Each drive motor of the crawler needs a mount in the hull's 70 mm wide bay. Datum: bay floor under the wheel axle, on the centreline; x toward the motor, z up.

- Motor: 42 mm, face at x 33, axis at y 10, z 33; pilot 25 x 1.5; four M4 on a 35 mm circle.
- Its bevel pinion's teeth end at x 21.3. Behind them a 3902 bearing, 15 x 28 x 10, carries the hub.
- Tooth load at peak: 890 N up or down at x 17, y 18, from 7.5 N m of motor torque; with it come 290 N toward -y and 145 N toward the motor.
- The mating bevel wheel reaches x 21 and down to z 12.
- Floor: M5 threads at x 14.5, y ±26; 4 mm dowels at x 14.5, y -12 and 14, standing 6.5 high.
- A circuit board's underside is at z 59, on 3 mm spacers with M3 screws at x 33, y ±28.5. Its driver chip, at x 46 and y 15 or 26, must lose heat downward through a soft 3.3 mm pad.

Make 400 a year.

The pinion and motor must share one axis, so the bearing's seat and the motor's pilot are bored in one set-up in a single milled block of 6061-T6, which also carries heat well. The bearing goes in from the pinion's side. The 25 mm pilot bore behind its 28 mm seat leaves a step, and that step is the bearing's shoulder.

The foot runs forward under the bevel wheel. It is 7 mm thick, against 12 mm of free height, and puts both M5 screws at x 14.5, almost in line with the tooth load at x 17. The nearer one takes 890 × 44 / 52 = 750 N from the lift and 290 × 33 / 52 = 180 N from the sideways push. Lift and thrust tip the mount opposite ways; what remains, 145 × 33 - 890 × 2.5 = 2,600 N mm, bears on the rear edge 23.5 mm behind the screws and adds up to 110 N of prying. That makes about 1,040 N, which an M5 screw tightened to 4 kN holds. The dowels fix the gear's position.

At the top a shelf reaches back to x 53, under the driver chip in either position, so one shape serves both motors. The shelf is hollowed to clear the motor by 0.3 mm and is 1.7 mm thick at its thinnest.

The part in CadQuery (millimetres):

```python
"""Motor mount. x and y are the brief's; z is 67 more than the brief's, so the bay floor is at z 67."""

from math import radians, tan
import cadquery as cq

PITCH = {2: 0.4, 2.5: 0.45, 3: 0.5, 4: 0.7, 5: 0.8, 6: 1, 8: 1.25}
TAP_DRILL = {2: 1.6, 2.5: 2.05, 3: 2.5, 4: 3.3, 5: 4.2, 6: 5, 8: 6.8}
CLEAR = {2: 2.4, 2.5: 2.9, 3: 3.4, 4: 4.5, 5: 5.5, 6: 6.6, 8: 9}
BEARINGS = {"3902": (15, 28, 10)}
LEAD_IN = 0.4
BEARING_GRIP = 0.01
AXLE_Z = 100
BAY_FLOOR = 67
MOTOR_X, MOTOR_Y = 33, 10
MOUNT_X, MOUNT_Y, MOUNT_TOP, MOUNT_FOOT = (9, 21.3, 38), 34, 123, 7
MOUNT_SHELF = (53, 113)  # end and underside of the shelf that cools the motor's driver chip
MOUNT_SCREWS, MOUNT_DOWELS = [(14.5, -26), (14.5, 26)], [(14.5, -12), (14.5, 14)]

# Catalogue sizes of a bought gearmotor
WHEEL_MOTOR = dict(d=42, pilot=25, screw=4, pcd=35, count=4, start=0)
MAIN_BOARD_HOLES = [(a * MOTOR_X, b * 28.5) for a in (-1, 1) for b in (-1, 1)]


def tapped(m, length, point=118):
    """A tapped hole's tool, with its mouth at the origin and going down."""
    core = TAP_DRILL[m]
    depth = round(length + 1.7 * PITCH[m], 1)
    tip = depth + core / 2 / tan(radians(point / 2))
    return (
        cq.Workplane("XZ")
        .polyline([(0, 0), (m / 2, 0), (m / 2, -length), (core / 2, -length), (core / 2, -depth), (0, -tip)])
        .close()
        .revolve(360, (0, 0, 0), (0, 1, 0))
    )


mount = (
    cq.Workplane("XZ")
    .polyline([
        (MOUNT_X[0], BAY_FLOOR),
        (MOUNT_X[2], BAY_FLOOR),
        (MOUNT_X[2], MOUNT_SHELF[1]),
        (MOUNT_SHELF[0], MOUNT_SHELF[1]),
        (MOUNT_SHELF[0], MOUNT_TOP),
        (MOUNT_X[1], MOUNT_TOP),
        (MOUNT_X[1], BAY_FLOOR + MOUNT_FOOT),
        (MOUNT_X[0], BAY_FLOOR + MOUNT_FOOT),
    ])
    .close()
    .extrude(MOUNT_Y, both=True)
)

# Motor body
mount = mount.cut(
    cq.Workplane("YZ", origin=(MOTOR_X, MOTOR_Y, AXLE_Z)).circle((WHEEL_MOTOR["d"] + 0.6) / 2).extrude(MOTOR_X)
)

# A double-row bearing close behind the pinion's teeth takes their load and its moment; the motor's shaft only drives
# Bearing and spigot seats with their lead-in
bearing_r = (BEARINGS["3902"][1] - BEARING_GRIP) / 2
bearing_end = MOUNT_X[1] + BEARINGS["3902"][2]
pilot_r = (WHEEL_MOTOR["pilot"] + 0.04) / 2
seats = (
    cq.Workplane("XY", origin=(0, MOTOR_Y, AXLE_Z))
    .polyline([
        (MOUNT_X[1], 0),
        (MOUNT_X[1], bearing_r + LEAD_IN),
        (MOUNT_X[1] + LEAD_IN, bearing_r),
        (bearing_end, bearing_r),
        (bearing_end, pilot_r),
        (MOTOR_X - LEAD_IN, pilot_r),
        (MOTOR_X, pilot_r + LEAD_IN),
        (MOTOR_X, 0),
    ])
    .close()
    .revolve(360, (0, 0, 0), (1, 0, 0))
)
mount = mount.cut(seats)

# Motor screws
mount = mount.cut(
    cq.Workplane("YZ", origin=(MOUNT_X[1], MOTOR_Y, AXLE_Z))
    .polarArray(WHEEL_MOTOR["pcd"] / 2, WHEEL_MOTOR["start"], 360, WHEEL_MOTOR["count"])
    .circle(CLEAR[WHEEL_MOTOR["screw"]] / 2)
    .extrude(MOTOR_X - MOUNT_X[1] + 0.5)
)

# Foot screws
floor = cq.Workplane("XY", origin=(0, 0, BAY_FLOOR))
mount = mount.cut(floor.pushPoints(MOUNT_SCREWS).circle(CLEAR[5] / 2).extrude(MOUNT_FOOT + 0.5))

# Dowels
mount = mount.cut(floor.pushPoints(MOUNT_DOWELS).circle(4.03 / 2).extrude(MOUNT_FOOT + 1))
mount = mount.faces("<Z").edges("%CIRCLE").edges(cq.selectors.RadiusNthSelector(0)).chamfer(0.3)

# Board screws
for x, y in MAIN_BOARD_HOLES[2:]:
    mount = mount.cut(tapped(3, 6.3).translate((x, y, MOUNT_TOP)))

result = mount
```
